- Protects the leads where a drone's arm hinges, and places a magnetic switch that senses the arm's lock.
- Datum: the joint's face on the arm side; x runs outward along the arm's axis.
- The aluminium joint has a 35 mm bore from x = 0 to 27. Beyond that the arm's bore is 41.4 mm. The part goes in from the outer end before the arm tube is fitted.
- Three leads, 7, 3.5 and 7 mm thick, lie in a row 18 mm wide. As the arm folds by 132.5° about a pin 30 mm off the axis, 74 mm of lead slides out over the mouth.
- Switch: 12 x 3 x 8 mm (length, thickness, width), centred at x = 97.5, its outer face 19 mm off the axis on the side away from the pin, where the lock's magnet lies.
- 400 a year.

The leads rub over the mouth at every fold, so they need a smooth plastic edge in place of the aluminium one. PA12 slides well and wears slowly. Printing joins the mouth, a collar and a long thin arm for the switch in one piece without a tool.

The sleeve has a 29 mm bore, ample for the 18 mm row, and 2.85 mm of wall in the 35 mm hole. Its inner edge is rounded by 2.5 mm at the joint and 2 mm at the far end. It starts 0.3 mm behind the joint's face, so it never keeps the joint from closing.

A 41 mm collar, 3 mm thick, sits behind the step at x = 27. The leads can pull on the sleeve, but not draw it out. Glue keeps it from turning.

From the collar a tongue 12 mm wide runs along the bore's wall to x = 105.5. Its 2 mm deep pocket sets the switch at the right place, with 1.5 mm of plastic behind it.

CAD program (CadQuery, mm):

```python
"""Throat liner. A bell mouth that leads the cables in and out of the arm as it folds, with a tongue for the latch sensor."""

import cadquery as cq

INCH = 25.4
THROAT_D = 35
SOCKET_L = 87
SOCKET_DEPTH = 60
THROAT_BORE = 29
SENSOR = (12, 3, 8)
SENSOR_X = 97.5
SENSOR_Y = -19
LINER_D = 1.75 * INCH
LINER_WALL = 1.5

floor, r, outer, flange = SOCKET_L - SOCKET_DEPTH, THROAT_BORE / 2, THROAT_D / 2 - 0.15, LINER_D / 2 - LINER_WALL - 0.2
length, _, width = SENSOR

tongue = (
    cq.Workplane("YZ", origin=(floor, 0, 0))
    .circle(flange)
    .extrude(SENSOR_X + length / 2 + 2 - floor)
    .intersect(
        cq.Workplane("XY")
        .box(120, flange, 12, centered=(False, False, True))
        .translate((0, SENSOR_Y + 2 - flange, 0))
    )
)

mouth = (
    cq.Workplane("XY")
    .moveTo(0.3, r + 2.5)
    .lineTo(0.3, outer)
    .lineTo(floor, outer)
    .lineTo(floor, flange)
    .lineTo(floor + 3, flange)
    .lineTo(floor + 3, r + 2)
    .tangentArcPoint((-2, -2))
    .lineTo(0.3 + 2.5, r)
    .tangentArcPoint((-2.5, 2.5))
    .close()
    .revolve(360, (0, 0, 0), (1, 0, 0))
)

pocket = (
    cq.Workplane("XY")
    .box(length + 0.2, -SENSOR_Y, width + 0.2, centered=(True, False, True))
    .translate((SENSOR_X, SENSOR_Y, 0))
)

result = mouth.union(tongue).cut(pocket)
```
